- Spur gear for an overload clutch; it meshes with gears already in the field.
- Teeth: 54, 6 diametral pitch, 14.5° full-depth involute, 1 1/2 in face. Tooth load up to 380 N.
- Positions are measured from the gear's outer face, inwards.
- It is carried by a hardened plate with a 126.92 mm rim. The plate's seating face lies at 22.5 mm and has six M8 threads on a 110 mm circle, usable to 11.5 mm deep.
- The plate's 78 mm sleeve runs from there back to 8.5 mm and turns with the gear.
- A 79 mm flange, which turns separately when the clutch slips, reaches in from outside to 3.5 mm. The gap around it has to shield a needle bearing.
- Screw heads must lie below the outer face.
- The shop has only metric hobs. It makes 300 a year, for a dry, guarded drive.

With no inch hob in the shop, the teeth are end-milled, half the face from each side, so the cutter reaches only 19 mm. The root suits that cutter: 1.25 modules deep with a 2.1 mm fillet, clear of the mate's tips.

The load is small. 380 N over 38.1 mm of face is 10 N/mm, so plain C45 will do, blackened and not hardened.

The blank is sawn and turned to 237.1 mm. A 127 mm recess, 15.6 mm deep, centres the gear on the plate's rim with 0.08 mm of play. The bore is 79.5 mm, which leaves 0.25 mm around the flange as a shield and clears the sleeve.

Six counterbores, 15 mm wide and 12 deep, sink the M8 heads. They leave 10.5 mm under each head, so a 20 mm screw enters the plate by 9.5 mm. Tooth ends are chamfered by 1 mm at the tips.

CAD program (build123d, mm):

```python
"""Gear."""

from math import acos, cos, pi, radians, sin, tan
from build123d import *

LEAD_IN = 1
GEAR_TEETH, GEAR_MODULE, GEAR_PRESSURE = 54, IN / 6, 14.5
GEAR_D, GEAR_W, GEAR_BORE = (GEAR_TEETH + 2) * GEAR_MODULE, 1.5 * IN, 79.5
GEAR_BACKLASH = 0.15
GEAR_DEDENDUM, GEAR_ROOT_R = 1.25, 2.1  # root fillet for an end mill, sunk to clear the tips of any mate
GEAR_SCREWS, GEAR_SCREW_CIRCLE, GEAR_SCREW_ANGLE = 6, 110, 30
GEAR_HOLE = 9
GEAR_CBORE = 15
GEAR_CBORE_H = 12
BODY_D = 127
DRIVE_L = 34
DRIVE_FLANGE = 20
FLANGE_T = 13  # it reaches into the gear's bore as a gap seal for the thrust bearing
WASHER_T = 1
NEEDLE_D = 3
HUB_X = -9.5
THRUST_X = HUB_X + FLANGE_T
DRIVE_X = THRUST_X + 2 * WASHER_T + NEEDLE_D
RACE_X = DRIVE_X + DRIVE_L
RECESS_X = RACE_X - DRIVE_FLANGE


def tooth_gap(module, teeth, pressure, dedendum, backlash=0, root_r=0):
    """The gap between two involute teeth, centred on +x."""
    pitch_r, alpha = module * teeth / 2, radians(pressure)
    base_r, low, high = pitch_r * cos(alpha), pitch_r - dedendum * module, pitch_r + 1.25 * module

    def flank(r):
        roll = acos(min(1, base_r / r))
        half = (pi * module / 2 + backlash) / (2 * pitch_r) + tan(roll) - roll - tan(alpha) + alpha
        return r * cos(half), r * sin(half)

    points = [flank(low + (high - low) * i / 6) for i in range(7)]
    with BuildSketch() as gap:
        with BuildLine():
            Spline(points)
            mirror(about=Plane.XZ)
            for x, y in points[0], points[-1]:
                Line((x, y), (x, -y))
        make_face()
        if root_r:
            fillet(gap.vertices().group_by(Axis.X)[0], root_r)
    return gap.sketch


def gear_gap():
    return tooth_gap(GEAR_MODULE, GEAR_TEETH, GEAR_PRESSURE, GEAR_DEDENDUM, GEAR_BACKLASH, GEAR_ROOT_R)


r, bore, recess = GEAR_D / 2, GEAR_BORE / 2, BODY_D / 2
gap = gear_gap()
with BuildPart() as gear:
    with BuildSketch(Plane.XZ) as section:
        Polygon((bore, 0), (r, 0), (r, GEAR_W), (recess, GEAR_W), (recess, RECESS_X), (bore, RECESS_X), align=None)
        chamfer(section.vertices().group_by(Axis.X)[-1], LEAD_IN)
    revolve()
    with BuildSketch():
        with PolarLocations(0, GEAR_TEETH):
            add(gap)
    extrude(amount=GEAR_W, mode=Mode.SUBTRACT)
    with Locations(Rot(X=180)), PolarLocations(GEAR_SCREW_CIRCLE / 2, GEAR_SCREWS, GEAR_SCREW_ANGLE):
        CounterBoreHole(GEAR_HOLE / 2, GEAR_CBORE / 2, GEAR_CBORE_H)

result = gear.part
```
